Behind a servo motor's tubular body, this housing carries the rear bearing, encloses the encoder and bears two cable connectors. The datum is the joint face with the body, on the shaft axis, with y towards the connectors and z rearward. The body has an 81.5 mm bore and M4 threads on a 94.4 mm circle at 30, 150, 240 and 300 degrees. The 15 × 35 × 11 mm bearing starts 7.5 mm in front of the joint and must slide against a spring 1.7 mm high; it carries 157 N. The encoder, 42 mm across, reaches 33.6 mm back, and its two feet sit at y = ±29, 19 mm back. The connector bases are 27.8 mm square, centred at x = ±19.7, 18.5 mm back, on a plane at y = 44.3, each with four M2.5 screws 22.6 mm apart. Leads must pass from the winding and from both connectors, and one earths the housing. The winding's phase socket, 10.6 mm square, stands 30 mm from the axis at 315 degrees and reaches 4.1 mm behind the joint; the thermal switches' leads pass 30 mm from the axis at 240 degrees. A cover closes the rear on a gasket, with four M3.5 screws in 6 mm stand-offs at x = ±29.7, y = 34.2 and x = ±39.6, y = -23.2. 10,000 are needed a year, to IP50.

One die casting replaces a bearing shield, an encoder box and a connector mount. It reaches 35.5 mm behind the joint, just past the encoder, with side walls of about 3.2 mm at the rim.

Spigot, joint face and bearing seat are turned together. The seat is 35.02 mm, so the bearing slides, and a groove for an O-ring keeps its outer ring from creeping.

The connector pad is 4.3 to 5.3 mm thick, too thin for blind M2.5 holes drilled 6.2 mm deep. Two inner ribs bring it to 7.3 mm at the inner screws, and the solid corners take the outer ones. A 17 mm port under each connector lets the leads in.

Two windows in the 3.5 mm bulkhead pass the winding's phase socket and the thermal switches' leads. Bosses at y = ±29 carry the encoder's feet, and a shorter one takes the M4 earth screw. The lower corners, which hold the cover's lower screws, stay nearly 10 mm thick and may be porous.

CAD program (CadQuery, mm):

```python
"""Rear housing."""

from math import acos, asin, atan2, copysign, cos, degrees, dist, radians, sin, sqrt, tan
import cadquery as cq

STOCK = 0.5  # machining stock on the die castings
LEAD = 0.5
FLANGE = 89.4
FLANGE_T = 10
HOUSING_AF, HOUSING_L, HOUSING_D, RIB_SPAN = 88.6, 124.5, 86, 56
TIE_CIRCLE, TIE_HOLE, TIE_THREAD = 94.4, 4.5, 4
REAR_TIES = (30, 150, 240, 300)
REAR_BORE = 81.5
SPIGOT_L, SPIGOT_PLAY = 5, 0.04
CORD_GAP = 1.25
CORD_SLOT = 2
CORD_AT = 2.2
REAR_Z = FLANGE_T + HOUSING_L
REAR_L, REAR_PLATE, REAR_STEP, REAR_DRAFT = 35.5, 3, 0.25, 0.9  # the joint plate stands a step proud of the walls
PAD_W, CHEEK_TOP, FOOT_W, FOOT_SLOPE = 72.6, 17.9, 33, 24
FLUTES, FLUTE_DEPTH, FLUTE_L = ((12.8, 3.2), (-15.6, 4)), 1.8, 31  # place and half width; depth at the joint
REAR_WALL, PAD_WALL, PAD_RIB, COVER_BOSS_R = 3.2, 4.3, (5, 7.3), 3  # the ribs take the inner connector screws
REAR_BEARING, REAR_BEARING_Z, WAVE_H = (15, 35, 11), 127, 1.7  # 6202 and its spring
REAR_HUB_D, REAR_HUB_HOLE, REAR_HUB_TOP, REAR_SPIGOT_BORE = 43, 28, 8, 75
REAR_HUB_START = REAR_BEARING_Z - REAR_Z - LEAD
REAR_SHOULDER = REAR_BEARING_Z - REAR_Z + REAR_BEARING[2] + WAVE_H
PHASE_ANGLE, SENSOR_ANGLE, WINDOW_RADII, WINDOW_SPANS = 315, 240, (23.2, 37), (44, 28)
TAB_ANGLES, TAB_RADIUS, TAB_Z, TAB_BOSS_D = (90, 270), 29, 19, 6.4
TAB_THREAD, TAB_TAPPED, TAB_DRILLED = 3, 7.5, 9
EARTH_AT, EARTH_Z, EARTH_BOSS_D, SPOT_FACE_D = (31, 0), 7, 8.4, 10
RIB_ANGLES, RIB_W, RIB_H = (0, 30, 90, 150, 210, 270), 2.4, 3
LAND_RISE = 3.7  # the cavity's wall slants past the lower screws, and leaves the gasket a land inside their stand-offs
COVER_SCREWS = [(side * x, y) for x, y in ((29.7, 34.2), (39.6, -23.2)) for side in (1, -1)]
COVER_THREAD = 3.5
COVER_TAPPED = 8
COVER_DRILLED = 10
CONNECTOR_X, CONNECTOR_Z, CONNECTOR_PITCH = 19.7, 153, 22.6
PASSAGE_D = 17
BASE_THREAD, BASE_TAPPED, BASE_DRILLED, PORT_DEPTH = 2.5, 5.3, 6.2, 16  # the lead ports run on past the screw bosses
HOUSING_FIT = 0.02


def polar(radius, angle):
    return radius * cos(radians(angle)), radius * sin(radians(angle))


def rounded(corners):
    """The arcs of an outline through corners (x, y), or (x, y, radius) where they are rounded.

    An arc is (x, y, radius, start, end): its centre, its radius (negative where it is hollow)
    and the angles of the outward normal at its ends."""
    arcs = []
    for before, (x, y, *radius), after in zip(corners[-1:] + corners[:-1], corners, corners[1:] + corners[:1]):
        into = degrees(atan2(y - before[1], x - before[0]))
        out = degrees(atan2(after[1] - y, after[0] - x))
        turn = (out - into + 180) % 360 - 180
        r = copysign(radius[0], turn) if radius else 0
        dx, dy = polar(r / cos(radians(turn / 2)), into - 90 + turn / 2)
        arcs.append((x - dx, y - dy, r, into - 90, into - 90 + turn))
    return arcs


def drawn(path, arcs, lean=0):
    """The closed outline of arcs and the straight sides between them, drawn on a workplane and moved in by lean."""
    last = None
    for x, y, r, a, b in arcs:
        offsets = [polar(r - lean if r else 0, angle) for angle in (a, (a + b) / 2, b)]
        start, middle, end = [(x + dx, y + dy) for dx, dy in offsets]
        if last is None:
            path = path.moveTo(*start)
        elif dist(last, start) > 1e-5:
            path = path.lineTo(*start)
        if r:
            path = path.threePointArc(middle, end)
        last = end
    return path.close()


def turned(corners):
    """A round piece, from half its section through (radius, z)."""
    return drawn(cq.Workplane("XZ"), rounded(corners)).revolve(360, (0, 0), (0, 1))


def sector(angle, inner, outer, span, corner):
    """Part of a ring, about the given angle, with rounded corners."""
    low, high = angle - span / 2, angle + span / 2
    far = degrees(asin(corner / (outer - corner)))
    near = degrees(asin(corner / (inner + corner)))
    return [
        (*polar(outer - corner, low + far), corner, low - 90, low + far),
        (0, 0, outer, low + far, high - far),
        (*polar(outer - corner, high - far), corner, high - far, high + 90),
        (*polar(inner + corner, high - near), corner, high + 90, high - near + 180),
        (0, 0, -inner, high - near + 180, low + near + 180),
        (*polar(inner + corner, low + near), corner, low + near + 180, low + 270),
    ]


def drafted(plan, start, end, angle):
    """A prism from z = start to z = end, whose sides lean in by the draft angle."""
    lean = abs(end - start) * tan(radians(angle))
    near = drawn(cq.Workplane("XY", origin=(0, 0, start)), plan).val()
    far = drawn(cq.Workplane("XY", origin=(0, 0, end)), plan, lean).val()
    return cq.Workplane(obj=cq.Solid.makeLoft([near, far], True))


def mirrored(half):
    """Corners of an outline that is symmetric about the y axis, from those of its right half."""
    return half + [(-x, y, *radius) for x, y, *radius in reversed(half)]


def tapped_hole(thread, pitch, tapped, drilled):
    """A blind tapped hole from z = 0 down, with the drill's point."""
    core = (thread - pitch) / 2
    return turned([(0, 0), (thread / 2, 0), (thread / 2, -tapped), (core, -tapped), (core, -drilled), (0, -drilled - core * tan(radians(20)))])


def placed(tool, plane, points):
    """Copies of a tool at points of a workplane."""
    return plane.pushPoints(points).eachpoint(lambda at: tool.val().moved(at), True)


def spigot_profile(bore, face, way):
    """The turned spigot of an end shield with its O-ring groove, from the joint face to its tip."""
    r, floor = (bore - SPIGOT_PLAY) / 2, bore / 2 - CORD_GAP
    near, far = CORD_AT - CORD_SLOT / 2, CORD_AT + CORD_SLOT / 2
    return [(x, face + way * z) for x, z in ((r, 0), (r, near), (floor, near), (floor, far), (r, far), (r, SPIGOT_L - LEAD), (r - LEAD, SPIGOT_L))]


REAR_TIE_AT = [polar(TIE_CIRCLE / 2, angle) for angle in REAR_TIES]
TAB_AT = [polar(TAB_RADIUS, angle) for angle in TAB_ANGLES]
BASE_CORNERS = [(x * CONNECTOR_PITCH / 2, z * CONNECTOR_PITCH / 2) for x in (1, -1) for z in (1, -1)]
BOSSES = [*[(at, TAB_BOSS_D, TAB_Z) for at in TAB_AT], (EARTH_AT, EARTH_BOSS_D, EARTH_Z)]  # place, diameter, top
PORT_AT = [(side * CONNECTOR_X, CONNECTOR_Z - REAR_Z) for side in (1, -1)]
BASE_SCREW_AT = [(x + dx, z + dz) for x, z in PORT_AT for dx, dz in BASE_CORNERS]
FLANGE_REACH = FLANGE / sqrt(2)
REAR_TAPER = REAR_STEP + (REAR_L + STOCK) * tan(radians(REAR_DRAFT))  # what step and draft take off each side


def rear_plan(inset, top, lugs=False):
    """Outline of the rear housing, inset all round: connector pad, two cheeks and a foot, or with the screw lugs of its joint plate."""
    side, pad, ring, low = HOUSING_AF / 2 - inset, PAD_W / 2 - inset, HOUSING_D / 2 - inset, inset - RIB_SPAN / 2
    cheek = (RIB_SPAN / 2 if lugs else CHEEK_TOP) - inset
    foot = RIB_SPAN / 2 if lugs else FOOT_W / 2 - inset * tan(radians(45 - FOOT_SLOPE / 2))
    slope = 0 if lugs else FOOT_SLOPE
    knee = foot + (side + low) * tan(radians(slope))
    half = rounded(mirrored([(foot, -side, 2), (knee, low), (side, low, 2), (side, cheek, 2), (pad, cheek, 2), (pad, top, 2)]))[:6]
    # between foot and cheek the round body shows, with a hollow fillet at either end
    reach = ring + 2
    foot_line = foot * cos(radians(slope)) + side * sin(radians(slope))
    a = -slope - degrees(acos((foot_line + 2) / reach))
    b = degrees(acos((2 - low) / reach)) - 90
    half[1:2] = [(*polar(reach, a), -2, -slope, a), (0, 0, ring, a, b), (*polar(reach, b), -2, b, -90)]
    return half + [(-x, y, r, 180 - end, 180 - start) for x, y, r, start, end in reversed(half)]


def cavity_plan(boss):
    """The mouth of the encoder cavity, which keeps clear of the cover's screws by boss; the pad is cored out between its ribs and into its corners."""
    side, pad, cheek = [size - REAR_TAPER - REAR_WALL for size in (HOUSING_AF / 2, PAD_W / 2, CHEEK_TOP)]
    (high_x, high_y), (_, low_y) = COVER_SCREWS[::2]
    rib, half, top, tip = CONNECTOR_X - CONNECTOR_PITCH / 2, PAD_RIB[0] / 2, HOUSING_AF / 2 - PAD_WALL, HOUSING_AF / 2 - PAD_RIB[1]
    along_pad = [(high_x - boss, high_y + 0.5, 2), (rib + CONNECTOR_PITCH - half + 0.5, top, 2), (rib + half, top, 1.9), (rib + half, tip, 1), (rib - half, tip, 1), (rib - half, top, 1.9)]
    return rounded(mirrored([(9, -side, 4), (24, -31.3, 20), (side, low_y + boss + LAND_RISE, 2), (side, cheek, 2), (pad, cheek, 4),
                             (pad, high_y - boss, 2), (high_x - boss, high_y - boss, 3), *along_pad]))


def rear_housing_casting():
    """The rear housing as it leaves the die, with stock on its joint faces, spigot, bearing seat, bosses and connector pad."""
    top, mouth = HOUSING_AF / 2 + REAR_TAPER - REAR_STEP + STOCK / 2, REAR_L + STOCK
    hub, seat, hole, spigot = REAR_HUB_D / 2, REAR_BEARING[1] / 2 - STOCK, REAR_HUB_HOLE / 2, REAR_BORE / 2 + STOCK
    casting = drafted(rear_plan(REAR_STEP, top), -STOCK, mouth, REAR_DRAFT)
    casting = casting.union(drafted(rear_plan(0, top, lugs=True), -STOCK, REAR_PLATE, REAR_DRAFT))
    for side in (1, -1):  # the housing's grooves fade out along the cheeks
        for y, half in FLUTES:
            x = HOUSING_AF / 2
            wide = half * (1 + 0.2 / FLUTE_DEPTH)
            flute = cq.Wire.makePolygon(
                [cq.Vector(side * (x + 0.2), y - wide, -STOCK), cq.Vector(side * (x + 0.2), y + wide, -STOCK), cq.Vector(side * (x - FLUTE_DEPTH), y, -STOCK)],
                close=True,
            )
            along = cq.Vector(side * (FLUTE_DEPTH - REAR_TAPER), 0, FLUTE_L) * ((mouth + 1) / FLUTE_L)
            casting = casting.cut(cq.Workplane(obj=cq.Solid.extrudeLinear(flute, [], along)))
    # for the encoder
    cavity = drafted(cavity_plan(COVER_BOSS_R), mouth, REAR_PLATE, 1.7).faces("<Z").edges().fillet(0.8)
    casting = casting.cut(cavity)
    # spigot and bearing hub
    casting = casting.union(turned([(REAR_SPIGOT_BORE / 2 - 0.15, 0), (REAR_SPIGOT_BORE / 2 + 0.15, -SPIGOT_L), (spigot - 0.2, -SPIGOT_L), (spigot, 0)]))
    casting = casting.union(turned([(0, REAR_HUB_START - STOCK), (hub - 0.4, REAR_HUB_START - STOCK), (hub, -STOCK, 1.5), (hub + 1.8, -STOCK),
                                    (hub + 1.8, REAR_PLATE), (hub, REAR_PLATE, 1.5), (hub - 0.3, REAR_HUB_TOP, 1.5), (0, REAR_HUB_TOP)]))
    # ribs, bosses for the encoder's tabs and the earth lug
    rib_start, rib_end = hub - 2, HOUSING_D / 2 - 2.8
    rib = (
        cq.Workplane("XY", origin=(0, (rib_start + rib_end) / 2, REAR_PLATE))
        .rect(RIB_W, rib_end - rib_start)
        .extrude(RIB_H, taper=3)
    )
    for angle in RIB_ANGLES:
        casting = casting.union(rib.rotate((0, 0, 0), (0, 0, 1), angle - 90))
    for (x, y), d, height in BOSSES:
        boss = cq.Solid.makeCone(d / 2 + 0.03 * height, d / 2, height + STOCK - REAR_PLATE, cq.Vector(x, y, REAR_PLATE))
        casting = casting.union(cq.Workplane(obj=boss))
    casting = casting.cut(turned([(0, REAR_HUB_START - STOCK), (seat + 0.2, REAR_HUB_START - STOCK), (seat - 0.25, REAR_SHOULDER - STOCK), (hole + 0.2, REAR_SHOULDER - STOCK),
                                  (hole, REAR_HUB_TOP), (0, REAR_HUB_TOP)]))
    # windows for the phase socket and the thermal switches' leads
    for angle, span in zip((PHASE_ANGLE, SENSOR_ANGLE), WINDOW_SPANS):
        casting = casting.cut(drafted(sector(angle, *WINDOW_RADII, span, 2), REAR_PLATE, -STOCK, 3))
    return casting


REAR_SPIGOT = spigot_profile(REAR_BORE, 0, -1)
REAR_SEAT = (REAR_BEARING[1] + HOUSING_FIT) / 2  # the outer ring slides, and an O-ring keeps it from creeping round
CREEP_RING_Z = REAR_BEARING_Z - REAR_Z + REAR_BEARING[2] / 2
REAR_BORE_PROFILE = [(REAR_SEAT + LEAD, REAR_HUB_START), (REAR_SEAT, REAR_HUB_START + LEAD), (REAR_SEAT, REAR_SHOULDER), (REAR_HUB_HOLE / 2 - 1, REAR_SHOULDER)]

pad = cq.Plane(origin=(0, HOUSING_AF / 2, 0), xDir=(1, 0, 0), normal=(0, 1, 0))
housing = rear_housing_casting()
# joint face, spigot and bearing seat are turned in one chucking
housing = housing.cut(turned([(FLANGE_REACH, 0), *REAR_SPIGOT, (REAR_SPIGOT[-1][0], -10), (FLANGE_REACH, -10)]))
housing = housing.cut(turned([(0, -10), (REAR_HUB_D / 2 + 1, -10), (REAR_HUB_D / 2 + 1, REAR_HUB_START), *REAR_BORE_PROFILE, (0, REAR_SHOULDER)]))
housing = housing.cut(
    cq.Workplane("XY", origin=(0, 0, CREEP_RING_Z - CORD_SLOT / 2)).circle(REAR_BEARING[1] / 2 + CORD_GAP).extrude(CORD_SLOT)
)
# bosses, cover face and connector pad are milled
for (x, y), _, top in BOSSES:
    housing = housing.cut(cq.Workplane("XY", origin=(x, y, top)).circle(SPOT_FACE_D / 2).extrude(2 * STOCK))
housing = housing.intersect(
    cq.Workplane("XY")
    .box(2 * FLANGE, 2 * FLANGE, 2 * FLANGE, centered=False)
    .translate((-FLANGE, HOUSING_AF / 2 - 2 * FLANGE, REAR_L - 2 * FLANGE))
)
housing = housing.cut(
    cq.Workplane("XY", origin=(0, 0, REAR_PLATE)).pushPoints(REAR_TIE_AT).circle(TIE_HOLE / 2).extrude(-REAR_PLATE - 1)
)
housing = housing.cut(
    placed(tapped_hole(COVER_THREAD, 0.6, COVER_TAPPED, COVER_DRILLED), cq.Workplane("XY", origin=(0, 0, REAR_L)), COVER_SCREWS)
)
housing = housing.cut(
    placed(tapped_hole(TAB_THREAD, 0.5, TAB_TAPPED, TAB_DRILLED), cq.Workplane("XY", origin=(0, 0, TAB_Z)), TAB_AT)
)
housing = housing.cut(
    cq.Workplane("XY", origin=(*EARTH_AT, EARTH_Z)).circle(TIE_THREAD / 2).extrude(-EARTH_Z - 1)
)
housing = housing.cut(
    cq.Workplane(pad).pushPoints([(x, -z) for x, z in PORT_AT]).circle(PASSAGE_D / 2).extrude(-PORT_DEPTH)
)
housing = housing.cut(
    placed(tapped_hole(BASE_THREAD, 0.45, BASE_TAPPED, BASE_DRILLED), cq.Workplane(pad), [(x, -z) for x, z in BASE_SCREW_AT])
)

result = housing
```
